The upper coolant hose of a diesel engine, 52 mm thick, runs level over a sheet-steel fan hood and needs a support on the way to the radiator. Measured from the hose's axis, its rubber-lined clip has a flat foot 28 mm lower, with an M5 screw put in from above 42 mm to one side; below that screw the hood's 2 mm skin is 86 mm under the axis and rises toward the radiator at 46.5°, with air slots in it, but a plain strip from 44 to 76 mm to that side. Hose and coolant weigh about 0.8 kg, hood and hose shake together with the engine, and 200 sets are built a year.

The clip needs a level seat above a sloping, slotted hood. An angle of 2 mm DC01, 28 mm wide, gives it: a level flange under the clip and one leg down to the hood. Laser and press brake make it without a tool of its own.

The leg stands 60 to 62 mm beside the hose, in the middle of the plain strip, so its weld meets no slot. Its foot is cut at the hood's 46.5° and touches along its whole width.

The flange is 32 mm long. Its 6.4 mm hole takes an M5 press nut from below, so the screw needs no spanner underneath.

If the stay carried the whole hose, 8 N would act 61 mm from the leg: 8 x 61 / (28 x 2² / 6) = 26 MPa. That leaves a margin for shaking.

The model, in build123d:

```python
"""Hose stay, in the engine's frame: x runs toward the radiator, z up, and the hose's axis lies at y = 0, z = 601."""

from math import acos, sin, tan
from build123d import *

ADD = Mode.ADD
CUT = Mode.SUBTRACT
PRESS_NUT_HOLE = {4: 5.4, 5: 6.4, 6: 8.7}
SHROUD_TOP = 572
TOP_HOSE_Z = 601
GUARD_X = 407
GUARD_T = 2
HOOD_SLOPE = ((499, SHROUD_TOP + GUARD_T), (GUARD_X - GUARD_T, 475))
HOSE_STAY_AT = (443, -42)
WAYS = {"+X": (1, 0, 0), "-X": (-1, 0, 0), "+Y": (0, 1, 0), "-Y": (0, -1, 0), "+Z": (0, 0, 1), "-Z": (0, 0, -1)}


def across(axis, level):
    return {"X": Plane.YZ.offset(level), "Y": Plane.XZ.offset(-level), "Z": Plane.XY.offset(level)}[axis]


def rounded_path(points, radii, closed):
    """Straight lines through the points, with an arc at each corner that has a radius."""
    points, stations, edges = [Vector(*p) for p in points], [], []
    for k, (p, r) in enumerate(zip(points, radii)):
        if not r:
            stations.append([p])
            continue
        a, b = (points[k - 1] - p).normalized(), (points[(k + 1) % len(points)] - p).normalized()
        half = acos(a.dot(b)) / 2
        stations.append([p + a * (r / tan(half)), p + (a + b).normalized() * (r / sin(half) - r), p + b * (r / tan(half))])
    for k, station in enumerate(stations):
        onward = stations[(k + 1) % len(stations)][0]
        if len(station) == 3:
            edges.append(Edge.make_three_point_arc(*station))
        if (closed or k + 1 < len(stations)) and (onward - station[-1]).length > 1e-6:
            edges.append(Edge.make_line(station[-1], onward))
    return Wire(edges)


def outline(*points):
    """A closed sketch through (u, v) or (u, v, corner radius)."""
    return Face(rounded_path([p[:2] for p in points], [p[2] if len(p) > 2 else 0 for p in points], True))


def disc(d, at=(0, 0)):
    return Face(Wire.make_circle(d / 2, Plane((*at, 0))))


def folded(t, *line, radius=None):
    """The section of a sheet that lies to the left of the line; its inside bend radius is t unless given."""
    points, r = [Vector(*p) for p in line], radius or t
    ways = [(b - a).normalized() for a, b in zip(points, points[1:])]
    face, back = [], []
    for p, a, b in zip(points, ways[:1] + ways, ways + ways[-1:]):
        q, turn = p + Vector(-a.Y - b.Y, a.X + b.X) * (t / (1 + a.dot(b))), a.cross(b).Z
        radii = (0, 0) if abs(turn) < 1e-9 else (r + t, r) if turn > 0 else (r, r + t)
        face.append((p.X, p.Y, radii[0]))
        back.append((q.X, q.Y, radii[1]))
    return outline(*face, *back[::-1])


def prism(axis, start, end, *sketches, mode=ADD):
    extrude([across(axis, min(start, end)) * sketch for sketch in sketches], abs(end - start), dir=WAYS["+" + axis], mode=mode)


def holes(axis, start, end, d, spots=((0, 0),)):
    prism(axis, start, end, *[disc(d, spot) for spot in spots], mode=CUT)


(x, y), top = HOSE_STAY_AT, TOP_HOSE_Z - 28
with BuildPart() as stay:
    prism("X", x - 14, x + 14, folded(GUARD_T, (y + 12, top), (y - 20, top), (y - 20, 490)))
    prism("Y", y - 20, y, outline(*HOOD_SLOPE, (HOOD_SLOPE[0][0], HOOD_SLOPE[1][1])), mode=CUT)
    holes("Z", top - GUARD_T, top, PRESS_NUT_HOLE[5], [HOSE_STAY_AT])

result = stay.part
```
